To tell a mower that it is raining, two metal pins stand in the open and water between them closes a circuit. This small part holds and insulates them.
- Datum: floor of a shallow dish in the mower's top cover, midway between two Ø6.3 holes that are 8 mm apart along y. The floor is 2.5 mm thick.
- The dish is 23 × 30 mm, its middle 3 mm ahead of the datum.
- Pins: stainless, Ø3 × 12 mm, from 6 below the dish's floor to 6 above; leads join them underneath.
- The pins must not loosen or touch the cover, and no water may follow them inside.
- Permanent sun and rain. One per mower, 20,000 a year.

A pin Ø3 × 12 needs more grip than a thin plate offers. The pad is 2.5 mm thick, and a Ø6 boss round each pin goes another 2.5 mm down through the cover's hole. Together they hold 5 mm of the pin. The bosses also place the pad in the 6.3 mm holes.

The bores are 3.1 mm, which leaves a gap of 0.05 mm all round the pin. A press fit in bores of 2.92 mm would need no glue, but the pin would stretch them by 0.08 mm, or 2.7%, which puts about 50 MPa round the bore, where ASA yields. The bosses would creep or crack, and then the pins loosen and water follows them inside. So the pins are set in epoxy, held at their height in a jig until it is hard; it grips them without stretching the boss and seals the gap.

The pad is 18 × 20 mm, which leaves a flat border to glue to the dish and close the two holes. The pins stand 3.5 mm proud with 5 mm between them, and their upper edges stay open to the rain. A 0.8 mm chamfer softens the rim.

ASA insulates and bears the sun. The piece is moulded, with simple pins in the mould for the two bores.

The part in build123d (millimetres):

```python
"""Rain pad. Holds the rain sensor's two pins, which a drop bridges; its bosses reach through the console."""

import math
from build123d import *

THIN = 2.5
DRAFT = 1
LEAST_DRAFT = 0.6
RAIN_PAD = (18, 20, 4)
RAIN_PIN = (3, 12)
RAIN_PITCH = 8


def tan(degrees):
    return math.tan(math.radians(degrees))


def oblong(width, length, r, x=0, y=0):
    return [(x + i * width / 2, y + j * length / 2, r) for i, j in ((1, -1), (1, 1), (-1, 1), (-1, -1))]


def outline(corners, grow=0.0):
    """The wire round counter-clockwise corners (x, y, radius), grown outward."""
    spots, runs = [Vector(*c[:2]) for c in corners], []
    for k, corner in enumerate(corners):
        a, b = (spots[k] - spots[k - 1]).normalized(), (spots[(k + 1) % len(spots)] - spots[k]).normalized()
        turn = math.atan2(a.cross(b).Z, a.dot(b))
        tip = spots[k] + Vector(a.Y + b.Y, -a.X - b.X) * (grow / (1 + a.dot(b)))
        r = max(corner[2] + math.copysign(1, turn) * grow, 0.3) if corner[2:] and corner[2] else 0
        reach = r * abs(math.tan(turn / 2))
        runs.append((tip - a * reach, tip + (b - a).normalized() * (r / math.cos(turn / 2) - r), tip + b * reach) if r else (tip,))
    edges = []
    for run, following in zip(runs, runs[1:] + runs[:1]):
        edges += [Edge.make_three_point_arc(*run)] if run[1:] else []
        edges.append(Edge.make_line(run[-1], following[0]))
    return Wire(edges)


def profile(corners, grow=0.0):
    return Face(outline(corners, grow))


def stack(*levels):
    """A ruled solid through outlines, each given as (z or plane, corners, grow)."""
    return Solid.make_loft([(at if isinstance(at, Plane) else Plane.XY.offset(at)) * outline(*rest) for at, *rest in levels], ruled=True)


def drafted(corners, root, end, grow=0.0, draft=DRAFT):
    """A prism that has the outline's size at z = end and widens toward z = root."""
    return stack((root, corners, grow + abs(end - root) * tan(draft)), (end, corners, grow))


def post(x, y, root, end, d, draft=DRAFT):
    """A round boss or pin of diameter d at z = end, which widens toward z = root."""
    at = Plane((x, y, end), x_dir=(1, 0, 0), z_dir=(0, 0, math.copysign(1, root - end)))
    length = abs(root - end)
    return Solid.make_cone(d / 2, d / 2 + length * tan(draft), length, at) if draft else Solid.make_cylinder(d / 2, length, at)


def hole(x, y, mouth, floor, d, lead=0.5):
    """A cored hole with a lead-in at its mouth; a deep one has draft beyond its first 5 mm."""
    way, depth, r = math.copysign(1, floor - mouth), abs(floor - mouth), d / 2
    deep = [(r, 5), (r - (depth - 5) * tan(LEAST_DRAFT), depth)] if depth > 7.5 else [(r, depth)]
    points = [(0, -0.2), (r + lead, -0.2), (r + lead, 0), (r, lead), *deep, (0, depth)]
    return turned([(u, mouth + way * v) for u, v in points]).translate((x, y, 0))


def turned(points):
    """A solid of revolution about z through (r, z) or (r, z, radius)."""
    return Solid.revolve(Plane.XZ * profile(points), 360, Axis.Z)


def take(*solids):
    """Cuts solids from the part that is being built."""
    add(list(solids), mode=Mode.SUBTRACT)


pins = [(0, side * RAIN_PITCH / 2) for side in (1, -1)]
with BuildPart() as pad:
    add(drafted(oblong(*RAIN_PAD), 0, THIN))
    chamfer(pad.faces().sort_by(Axis.Z)[-1].edges(), 0.8)
    add([post(x, y, 1, -THIN, 6) for x, y in pins])
    take(*[hole(x, y, THIN, -THIN - 0.1, RAIN_PIN[0] + 0.1, 0.3) for x, y in pins])  # the pins are set in epoxy

result = pad.part
```
